Each rear side arm of a folding spraying drone swings forward for transport and ends up below a frame beam. A holder under the beam must keep it there. 20,000 are needed a year.

All sizes are from the middle of the beam's underside, at the holder's station:

- Arm: 38 mm tube, axis 47.5 mm outboard and 15.8 mm down. Toward the nose it falls 9° and runs 4° inboard.
- Approach: level, from outboard. A loose hinge can let the arm arrive slightly low.
- Beam: 25 mm wide, M4 tapped holes on the centreline at 12 mm fore and aft.
- Room: below the beam, a tank begins 11 mm inboard.
- Hose: a 6 mm spray hose runs along the arm, its centre 29 mm below the tube's axis, and swings in with it.
- Duty: folded and opened by hand several times a day, in wet and chemical mist. The hinge carries most of the arm's weight, and flight puts no load here.

Because the arm may come in low, the first thing it should meet is a ramp that lifts it. I set the ramp 21 mm below the tube's axis, with a sloping outer lip. It is 2 mm clear of the tube at mid-width, but only about 0.7 mm at the forward face, where the slope brings the tube lower. The ramp's underside, 24.7 mm below the axis, leaves the hose about 1 mm at mid-width and next to none at the aft face, so the ramp must not grow thicker. A curved jaw closes over the top. It rises beside the beam, where there is 11 mm between jaw and flank for it to move.

The jaw's lip overlaps the tube by 2.5 mm in height and springs about 4 mm for a slanting tube. PA6-GF30 is stiff enough for the ramp, but that bend strains it about 1 %, so the jaw's life in daily use is to be tested.

The bed is narrowest in the middle, 19.9 mm in radius, and opens toward both faces, so the 9° slope does not make the tube ride on an edge.

It is injection-moulded, parted on its middle plane, with a slide for the flat sole. Cores from both sides leave a 3 mm web in the thick part. The two screw slots are open at the foot's ends, so the mould halves form them without further slides. They let the holder shift only 0.2 mm either way along the beam before the screws are tightened, because its 16 mm wide body then meets the 7.6 mm heads of the M4 button screws.

CAD program (build123d, mm):

```python
"""Arm clip. Hangs under the beam: its y points down."""

import math
from build123d import *

BEAM_Y = 152.5
BEAM_Z = (496, 546)
FOOT_SLOT = 12
CLIP_JAW = (200, 480.2)
CUT = Mode.SUBTRACT
ALONG_Y = Plane.XZ


def tan(degrees):
    return math.tan(math.radians(degrees))


def rect(x0, x1, y0, y1, r=0):
    """An outline is a list of corners (x, y, radius)."""
    return [(x0, y0, r), (x1, y0, r), (x1, y1, r), (x0, y1, r)]


def inset(corners, by, least=0.5):
    """The outline moved inward; rounded corners keep the least radius."""
    turn = math.copysign(1, sum(a[0] * b[1] - b[0] * a[1] for a, b in zip(corners, corners[1:] + corners[:1])))
    moved = []
    for a, b, c in zip(corners[-1:] + corners[:-1], corners, corners[1:] + corners[:1]):
        u, v = (Vector(q[0] - p[0], q[1] - p[1]).normalized() for p, q in ((a, b), (b, c)))
        shift = Vector(-u.Y - v.Y, u.X + v.X) * (turn * by / (1 + u.dot(v)))
        moved.append((b[0] + shift.X, b[1] + shift.Y, b[2] and max(b[2] - by * math.copysign(1, turn * u.cross(v).Z), least)))
    return moved


def sketch(corners):
    with BuildSketch() as outline:
        Polygon(*[c[:2] for c in corners], align=None)
        for radius in sorted({c[2] for c in corners if len(c) > 2 and c[2]}):
            spots = [Vector(c[:2]) for c in corners if c[2:] == (radius,)]
            fillet([v for v in outline.vertices() if any((Vector(v) - s).length < 1e-4 for s in spots)], radius)
    return outline.sketch.face()


def lofted(rows, mode=Mode.ADD, on=Plane.XY, places=(Location(),)):
    """Straight-sided loft through rows of (height, outline); its flat sides are true planes."""
    skin = Solid.make_loft([Pos(0, 0, z) * sketch(corners).outer_wire() for z, corners in rows], ruled=True)
    flat = lambda face: Face(Wire.make_polygon([edge @ 0 for edge in face.outer_wire().order_edges()]))
    solid = Solid(Shell([flat(face) if face.geom_type == GeomType.BSPLINE and face.is_planar else face for face in skin.faces()]))
    return add([on.location * place * solid for place in places], mode=mode)


def pad(corners, z0, z1, draft=0, mode=Mode.ADD, on=Plane.XY):
    """The outline at z0 extruded to z1, narrowing by the draft."""
    if draft:
        return lofted([(z0, corners), (z1, inset(corners, abs(z1 - z0) * tan(draft)))], mode, on)
    return extrude(on.offset(z0) * sketch(corners), amount=z1 - z0, dir=on.z_dir, mode=mode)


def spun(profile, at=((0, 0),), mode=Mode.ADD, on=Plane.XY):
    """The profile of (radius, height) revolved about the plane's normal, at each spot."""
    with BuildPart() as ring:
        revolve(Plane.XZ * sketch(profile), Axis.Z)
    return add([on.location * Pos(*spot) * ring.part.solid() for spot in at], mode=mode)


def slotted_foot(y0, y1):
    """A foot on the beam, drawn across (x) and away from the beam (y), with a screw slot at each end (z)."""
    for s in (1, -1):
        lofted([(0, rect(y0, y1, 0, 3.3)), (s * (FOOT_SLOT + 4), rect(y0 + 0.3, y1 - 0.3, 0, 3.14))])
        pad([(-2.25, s * (FOOT_SLOT - 2.5), 2), (2.25, s * (FOOT_SLOT - 2.5), 2), (2.4, s * (FOOT_SLOT + 5), 0), (-2.4, s * (FOOT_SLOT + 5), 0)], -4, 1, mode=CUT, on=ALONG_Y)


JAW_LIP = 16.5  # from the folded tube's axis: the jaw springs 4 to let the slanting tube pass


def jaws(x, y, dip=0):
    """A ramp under the folded arm and a spring jaw over it, about its axis; dip lowers the ramp for an arm that comes in low."""
    ramp = [(dx, dy - dip, r) for dx, dy, r in ((-6, -24, 6), (24, -24, 0), (24, -22.6, 0), (14, -20.3, 3), (-0.5, -20.3, 0))]
    spring = [(4, JAW_LIP, 0), (14.5, JAW_LIP, 2), (24, 23.5, 0.8), (22.2, 26, 0.8), (14.2, 20.3, 2), (5, 23.8, 20), (-23.8, 23.8, 23.6)]
    return [(x + dx, y + dy, r) for dx, dy, r in ramp + spring]


def jaw_bed(x, y):
    spun([(0, -8.5), (21.5, -8.5), (19.9, 0), (21.5, 8.5), (0, 8.5)], [(x, y)], CUT)


x, y = CLIP_JAW[0] - BEAM_Y, BEAM_Z[0] - CLIP_JAW[1]
plan = [(-5, 1, 0), (-5, 8, 3), *((a, 2 * y - b, r) for a, b, r in jaws(x, y, 0.7)), (x - 23.8, y + 3, 1.4), (x - 27, y + 3, 1.4), (12, 1, 0)]
with BuildPart() as clip:
    for s in (1, -1):
        pad([*plan[:2], (x - 19, y + 20.4, 6), *plan[2:]], 0, s * 8, 1)
    slotted_foot(-6, 12.5)
    jaw_bed(x, y)
    for s in (1, -1):  # cored from both sides
        pad([(-2, 4, 1), (10.5, 4, 1), (x - 29, y + 6, 2), (x - 24, y + 6.5, 1), (x - 15.6, y + 18.6, 0.8), (x - 18.6, y + 18.2, 1), (-2, 7, 1)], s * 8.2, s * 1.5, 1, CUT)

result = clip.part
```
